Two of these work side by side as the lower half of a toggle that shuts a circuit breaker's contacts.

- They join two parallel 3 mm pins, 13.1 mm apart. One sits in the contact carrier, the other is the toggle's knee.
- Together they push with about 80 N when the contacts are shut.
- Each runs in a gap 1.55 mm wide, between the contact arm and a leg of the carrier.
- In the carrier they swing about 26° at each operation, and 31° at a reset, for at least 5,000 operations.
- Play at the pins takes away contact travel and must be small.
- Dry, enclosed, no service.
- 200,000 a year are needed.

Each link carries only 40 N, straight from pin to pin, so a flat blank is enough. It is stamped from 1.2 mm mild steel strip, which leaves 0.35 mm of side play in the gap, and is then zinc-plated.

The outline is two 3.5 mm radii joined by straight sides: 7 mm wide and 20.1 mm long. Both holes are 3.1 mm, so each pin has 0.1 mm of play. They are pierced in the same stroke that cuts the outline, so their distance depends on the tool alone.

The ring around each hole is 1.95 mm wide, more than the strip's thickness, and pierces cleanly. The pins push on the facing sides of the holes, so the full width between them, 7 × 1.2 = 8.4 mm², carries 40 N, less than 5 MPa. The pressure on the pin is 40 / (3 × 1.2) = 11 MPa. Neither calls for hardening.

CAD program (build123d, mm):

```python
"""Lower link."""

from math import acos, degrees
from build123d import *

WIDTH = 67
SIDE = WIDTH / 2
T = 1.2  # strip thickness
PIN = 3
PLAY = 0.1
EYE = 3.5
HOLE = PIN + PLAY
ARM_PIN = Vector(12, 25.5)
KNEE = Vector(10.2, 38.5)
CUT = Mode.SUBTRACT


def turned(point, angle, about=(0, 0)):
    return (Vector(point) - about).rotate(Axis.Z, angle) + about


def outline(*rounds):
    """The face inside a line drawn anticlockwise round (centre, radius) circles; a negative radius is a hollow."""
    rounds = [(Vector(centre), r) for centre, r in rounds]
    runs = []
    for (a, ra), (b, rb) in zip(rounds, rounds[1:] + rounds[:1]):
        out = turned((b - a).normalized(), -degrees(acos((ra - rb) / (b - a).length)))
        runs.append((a + out * ra, b + out * rb))
    with BuildSketch(mode=Mode.PRIVATE) as face:
        with BuildLine():
            for (start, end), (onward, _) in zip(runs, runs[1:] + runs[:1]):
                Line(start, end)
                if (onward - end).length > 1e-4:
                    TangentArc(end, onward, tangent=end - start)
        make_face()
    return face.sketch


def across(face, half, x=0, mode=Mode.ADD):
    """Extrudes a side outline to both sides of x."""
    extrude(Plane.YZ.offset(x) * face, half, both=True, mode=mode)


def disc(centre, d):
    return Pos(Vector(centre)) * Face(Wire.make_circle(d / 2))


def pierce(*centres, d=HOLE):
    for centre in centres:
        across(disc(centre, d), SIDE, mode=CUT)


with BuildPart() as link:
    across(outline((ARM_PIN, EYE), (KNEE, EYE)), T / 2)
    pierce(KNEE, ARM_PIN)

result = link.part
```
